A farm drone stands on two tubular landing loops that lean outward. This part ties their front legs together so that they cannot spread.

- It bolts to a clamp on each leg. The two seat faces lie in one plane.
- One M5 bolt a side, square to that plane, 305 mm apart.
- The rounded root of each clamp's ring begins 14 mm outside its bolt, and leans 9° from square to the line between the bolts. The clamp's flat face ends 12 mm inside the bolt.
- A 2 g landing at 103 kg pulls the legs apart with about 235 N. Hands and crop stubble will also knock the part.
- Wet soil and fertiliser; 30,000 a year.
- Weight counts, since it flies.

A straight pull between two bolts needs only a strut, and a tube gives it stiffness against knocks for little weight. I take 18 × 1.5 mm tube in annealed 6061, cut to 327 mm.

Both ends are pressed flat over 28 mm and drilled 5.5 mm. Tube in T6 would crack along the folds, so the brace is solution-treated and aged to T6 only after pressing. The pressed ends save separate end fittings, and the flats lie directly on the clamps' faces. Both are pressed in the same plane, because the seats share one. The hole is 11 mm from the end. As the clamp's ring leans 9°, one corner of the flat reaches 13 mm toward it, which stays clear of its root at 14 mm. Inward, the flat runs 17 mm from the bolt, past the end of the clamp's face at 12 mm.

Pressed flat, the tube is 27 mm wide and 3 mm thick. Beside the hole, (27.4 − 5.5) × 3 = 66 mm² carries 235 N at under 4 MPa, so the landing pull does not set the size. The round section tapers into the flat over 22 mm. Paint keeps fertiliser off the metal.

CAD program (CadQuery, mm):

```python
"""Front brace."""

import math
import cadquery as cq

BRACE_D, BRACE_WALL, BRACE_FLAT, BRACE_END = 18, 1.5, 28, 11
CLEAR = {3: 3.4, 4: 4.5, 5: 5.5, 6: 6.6, 8: 8.4}  # ISO 273


def oblong(u, v, r, z):
    """A rectangle of half sizes u and v with corners of radius r, at height z."""
    m = r * (1 - math.sqrt(0.5))
    return (
        cq.Workplane("XY", origin=(0, 0, z))
        .moveTo(-u, v - r)
        .lineTo(-u, r - v)
        .threePointArc((m - u, m - v), (r - u, -v))
        .lineTo(u - r, -v)
        .threePointArc((u - m, m - v), (u, r - v))
        .lineTo(u, v - r)
        .threePointArc((u - m, v - m), (u - r, v))
        .lineTo(r - u, v)
        .threePointArc((m - u, v - m), (-u, v - r))
        .close()
    )


half, width = 163.7, math.pi * (BRACE_D - BRACE_WALL) / 2 + BRACE_WALL
flat, full = half - BRACE_FLAT, half - BRACE_FLAT - 1.2 * BRACE_D


def core(wall):
    """Half of the round tube with its taper to the flat end, a wall's depth inside the surface."""
    r, t, w = BRACE_D / 2 - wall, max(BRACE_WALL - wall, 0.05), width / 2 - wall
    taper = cq.Solid.makeLoft(
        [oblong(r, r, r - 0.01, full).val(), oblong(t, w, t - 0.01, flat).val()], True
    )
    return cq.Workplane("XY").circle(r).extrude(full).union(cq.Workplane(obj=taper))


tube = (
    core(0)
    .cut(core(BRACE_WALL))
    .union(oblong(BRACE_WALL, width / 2, BRACE_WALL - 0.01, flat).extrude(half - flat))
    .mirror("XY", union=True)
)

holes = (
    cq.Workplane("YZ")
    .pushPoints([(0, side * (half - BRACE_END)) for side in (1, -1)])
    .circle(CLEAR[5] / 2)
    .extrude(BRACE_WALL + 1, both=True)
)

result = tube.cut(holes)
```
